A full glue cartridge has to be let down into a deep pressure tank and drawn out again by hand. There is no room for fingers beside it, so I want a carrier that stays in the tank with it.

Measure from the top of the seat on the tank's floor, and from the tank's axis.

- Cartridge: 119 mm across, top at 280 mm. Its underside slopes up from 1 mm at 17 mm radius to 14 mm at the outside. The spout passes down through the middle.
- Tank neck: 128 mm bore, rim at 307 mm.
- Lid, when shut: underside at 319 mm. A pusher 92 mm across hangs from it on the axis, the top of its rim at 288 mm, and must pass. The lid's hinge is 103 mm from the axis, at 272 mm, so the pusher swings in on an arc.

Allow 40 N for the full cartridge. Silicone and damp air get everywhere, and people reach in with bare hands. 300 a year.

Only 4.5 mm is free between cartridge and neck, so the carrier has to be a thin strip: 2 mm 304 sheet, laser-cut and folded twice. It needs no paint that cured silicone could pull off.

The foot is a ring, 64 mm outside with a 44 mm hole. It lies on the seat under the cartridge's slope, and the spout passes through it. From it a leg 26 mm wide rises with its outer face 62 mm from the axis. Its corners then lie at √(62² + 13²) = 63.4 mm, inside the neck's 64 mm; a 34 mm strip would jam.

The top is folded inward at 314 mm, above the rim for the fingers and 5 mm below the lid. The tab lies opposite the hinge and ends 47 mm from the axis. Measured from the hinge, the pusher's rim swings at √(149² + 16²) = 149.9 mm and the tab's lower edge lies at √(150² + 40²) = 155.2 mm, so the pusher clears it by 5 mm.

With 40 N at the axis, the lower bend sees 40 x 61 / 17.3 = 141 MPa, below yield. The long leg is springy: held upright by the tab alone, it would let the foot tilt by 2440 x 310 / (193,000 x 17.3) = 0.23 rad, or 13°, and the cartridge's top would lean away from the leg. The cartridge bears on the foot at 22 mm radius, with its weight about 138 mm higher, so it tips off at 9°. A second hand must steady a full cartridge wherever the neck doesn't. The edges round both faces are broken 0.2 mm. That alone would leave the tab's two corners square and sharp, just where bare fingers take hold, so they are rounded by 5 mm in the laser-cut blank.

The model, in CadQuery:

```python
"""Cartridge lifter. The cartridge stands in its foot, and is lowered and drawn out by the tab, which lies opposite the hinge."""

import cadquery as cq

HEAVY = 2
EDGE_BREAK = 0.2  # on sheet that is too large to tumble: the flat blank is brushed on both faces
CART_Z = 72
FLOOR_T = 28
FLOOR_SPIGOT = 4
LIFTER_W, LIFTER_FOOT, LIFTER_LEG, LIFTER_TAB, LIFTER_TOP = 26, (64, 44), 62, 47, 428
CUP_T = 10

FLOOR_TOP = FLOOR_T + FLOOR_SPIGOT
CARTRIDGE_Z = CART_Z + FLOOR_TOP + CUP_T

(outside, hole), high = LIFTER_FOOT, LIFTER_TOP - CARTRIDGE_Z
inner, outer = HEAVY, 2 * HEAVY  # bend radii

part = (
    cq.Workplane("XZ")
    .moveTo(0, 0)
    .lineTo(LIFTER_LEG - outer, 0)
    .tangentArcPoint((outer, outer))
    .lineTo(LIFTER_LEG, high - outer)
    .tangentArcPoint((-outer, outer))
    .lineTo(LIFTER_TAB, high)
    .lineTo(LIFTER_TAB, high - HEAVY)
    .lineTo(LIFTER_LEG - outer, high - HEAVY)
    .tangentArcPoint((inner, -inner))
    .lineTo(LIFTER_LEG - HEAVY, outer)
    .tangentArcPoint((-inner, -inner))
    .lineTo(0, HEAVY)
    .close()
    .extrude(LIFTER_W / 2, both=True)
)
part = part.union(cq.Workplane("XY").circle(outside / 2).extrude(HEAVY))
part = part.cut(cq.Workplane("XY").circle(hole / 2).extrude(HEAVY))

# the tab's corners, where bare fingers take hold
part = part.edges("|Z").filter(lambda e: e.Center().z > high - HEAVY).fillet(5)

# every rim of the sheet, but not the edges through its thickness or the bend lines across it
part = (
    part.edges()
    .filter(lambda e: all(abs(e.Length() - size) > 1e-4 for size in (HEAVY, LIFTER_W)))
    .chamfer(EDGE_BREAK)
)

result = part
```
